- A one-way drain at the end of a pool robot: shut while a pump sucks inside, open when the robot is lifted out and water stands behind it.
- Datum: robot's centreline x = 0, height z above the floor.
- It closes three windows, each 26 wide and 11 high, at 29.5 mm centres and z = 52, in a flat upright seat that spans z 43 to 67 and x ±54.
- The wall above the windows is about 3 mm thick and has three 3 mm holes at x = -36, 0 and 36, z = 64.2, with room behind.
- A notch in the shell surrounds its top: upper edge at z = 68.6, 106 mm wide there and wider below.
- The filter's rim lies over its top edge: underside at z = 68, reaching up to 1.6 mm out past the seat.
- It should open under 100 mm of water.
- Chlorine, sun, knocks against pool walls.
- 600,000 a year, fitted by hand without tools.

One piece of silicone can be seal, hinge and fastening, and it stands sun and chlorine. I mould it from liquid silicone, which fills the thin web and lets the studs strip out of the tool.

The body is 6 mm thick, so it lies flat over the windows and takes knocks. A groove in its back at z = 60.5, between the holes and the windows, leaves a web of 0.9 mm to bend. I estimate that 100 mm of water opens it by about 20°; that has to be tested.

Three studs fit the 3 mm holes. Each has a 4.2 mm head that locks behind the wall and a thin tail, 11 mm long beyond the head's cone. The fitter pulls the tail until the head pops through. The outline stays about 1 mm below the notch's upper edge, and 0.3 mm below the filter's rim. The outer edges are rounded by 1.2 mm, and the face carries a row of 18 shallow slanted grooves.

CAD program (CadQuery, mm):

```python
"""Drain flap. It hangs on three studs, and bends at the groove behind its face."""

import math
import cadquery as cq

STUD_D, STUD_HEAD_D, STUD_TAIL_D, STUD_TAIL = 3, 4.2, 2, 11
DRAIN = [(-52, 42, 8), (52, 42, 8), (55.5, 56, 14), (52, 67.6, 5), (-52, 67.6, 5), (-55.5, 56, 14)]
DRAIN_SEAT_Y = 165.5
DRAIN_T = 6
DRAIN_HINGE_Z = 60.5
DRAIN_WEB = 0.9  # 100 mm of water open the flap by 20 degrees
DRAIN_STUDS = [(x, 64.2) for x in (-36, 0, 36)]
DRAIN_GROOVES, DRAIN_GROOVE_PITCH = 18, 4.7


def slope(degrees):
    return math.tan(math.radians(degrees))


def outline(corners, height, grow=0.0):
    """A convex wire from corners (u, v, radius), anticlockwise, grown all round by so much."""
    marks = []
    for before, (u, v, radius), after in zip([corners[-1], *corners], corners, [*corners[1:], corners[0]]):
        a = cq.Vector(u - before[0], v - before[1]).normalized()
        b = cq.Vector(after[0] - u, after[1] - v).normalized()
        turn = a.getAngle(b)
        out = cq.Vector(a.y + b.y, -a.x - b.x).normalized()
        tip = cq.Vector(u, v) + out * (grow / math.cos(turn / 2))
        radius += grow
        lead = radius * math.tan(turn / 2)
        middle = tip - out * (radius * (1 / math.cos(turn / 2) - 1))
        marks.append((tip - a * lead, middle, tip + b * lead))
    wire = cq.Workplane("XZ").workplane(offset=height).moveTo(marks[-1][2].x, marks[-1][2].y)
    for start, middle, end in marks:
        wire = wire.lineTo(start.x, start.y).threePointArc((middle.x, middle.y), (end.x, end.y))
    return wire.close().val()


def drafted(corners, root, tip, grow, draft):
    """A prism with this outline at its tip, which widens by its draft toward its root."""
    wide = outline(corners, root, grow + abs(tip - root) * slope(draft))
    return cq.Workplane(obj=cq.Solid.makeLoft([wide, outline(corners, tip, grow)], True))


def stud(grip):
    """A rubber stud for a wall so thick. Its tail stands 8 through the hole before the head meets it, and the head is drawn through by the tail."""
    neck, head, tail, cone = STUD_D / 2, STUD_HEAD_D / 2, STUD_TAIL_D / 2, grip + 3
    return (
        cq.Workplane("XY")
        .polyline([(0, -0.5), (neck, -0.5), (neck, grip), (head, grip), (head, grip + 0.5), (tail, cone), (tail - 0.15, cone + STUD_TAIL), (0, cone + STUD_TAIL)])
        .close()
        .revolve(360, (0, 0, 0), (0, 1, 0))
    )


def hinge_groove():
    web = DRAIN_WEB - DRAIN_SEAT_Y - DRAIN_T
    return (
        cq.Workplane("YZ")
        .polyline([(web, DRAIN_HINGE_Z - 1), (-160, DRAIN_HINGE_Z - 1.4), (-160, DRAIN_HINGE_Z + 1.4), (web, DRAIN_HINGE_Z + 1)])
        .close()
        .extrude(200, both=True)
        .faces("<Y")
        .edges("|X")
        .fillet(0.9)
    )


face = DRAIN_SEAT_Y + DRAIN_T
grooves = (
    cq.Workplane("XZ", origin=(0, -face, 47.6))
    .rarray(DRAIN_GROOVE_PITCH, 1, DRAIN_GROOVES, 1)
    .slot2D(6.5, 1.3, 110)
    .extrude(-0.6)
)
flap = (
    drafted(DRAIN, DRAIN_SEAT_Y, face, -0.3, 3.4)
    .faces("<Y")
    .edges()
    .fillet(1.2)
    .cut(hinge_groove())
    .cut(grooves)
)
for x, z in DRAIN_STUDS:
    flap = flap.union(stud(3.2).translate((x, -DRAIN_SEAT_Y, z)))

result = flap
```
